We need a piston for a double-acting ram with a 63 mm honed bore; it opens and shuts a log grapple.

It slides onto a rod seat of 21.95 mm, against a shoulder about 32 mm across, and an M20 nut with a 30 mm hexagon clamps it. An O-ring in a groove of the rod's seat, under the middle of the piston, seals against the piston's bore. The rod will be cut to suit your length, but stay under 50 mm, because every millimetre makes the ram longer when drawn in.

Oil at 180 bar acts on either side in turn. Use two bought cup seals, 53 × 63 × 7.3 mm, each in an 8 mm groove, and one split guide strip, 60 × 63 × 9.8 mm. Piston and bore must not touch, even when a log pushes the jaws sideways. At full stroke the piston strikes the gland. Production is 300 a year.

The grooves add up to the length. Two of 8 mm for the cups and one of 10 mm for the guide strip, with lands of 4 mm at the ends and 3 mm between, make 40 mm.

The guide strip sits in the middle, with a cup on each side facing its own pressure. The piston's outside is 62.7 mm, 0.3 mm under the bore, so that the strip carries side loads and the metal stays clear. The groove roots are 53 mm for the cups and 60 mm for the strip.

Pressure pushes each cup against the 3 mm land behind it: outside the strip's 60 mm root, 180 bar gives 5.2 kN, which shears the land with about 9 MPa. Ductile iron carries that easily, takes the blow at the end of the stroke, and would harm the bore less than steel if it ever touched. It is turned from continuously cast bar, with a 22 mm bore and small chamfers that help it onto the rod.

The model, in CadQuery:

```python
"""Piston."""

import cadquery as cq

BORE_D = 63
SEAL_W = 5
SEAL_GROOVE = 8
PISTON_L = 40
PISTON_SEAT = 22
PISTON_LAND = 4
GUIDE_W = 10
GUIDE_T = 1.5


def ring(outside, bore, z0, z1, edge=0.5):
    """A plain bush with chamfered edges and mouths."""
    return (
        cq.Workplane("XY", origin=(0, 0, z0))
        .circle(outside / 2)
        .circle(bore / 2)
        .extrude(z1 - z0)
        .faces("<Z or >Z")
        .edges()
        .chamfer(edge)
    )


def groove(d0, d1, z0, z1):
    return cq.Workplane("XY", origin=(0, 0, z0)).circle(d1 / 2).circle(d0 / 2).extrude(z1 - z0)


CUP_GROOVES = [PISTON_LAND, PISTON_L - PISTON_LAND - SEAL_GROOVE]

piston = ring(BORE_D - 0.3, PISTON_SEAT, 0, PISTON_L)
for z in CUP_GROOVES:
    piston = piston.cut(groove(BORE_D - 2 * SEAL_W, BORE_D, z, z + SEAL_GROOVE))
piston = piston.cut(groove(BORE_D - 2 * GUIDE_T, BORE_D, (PISTON_L - GUIDE_W) / 2, (PISTON_L + GUIDE_W) / 2))

result = piston
```
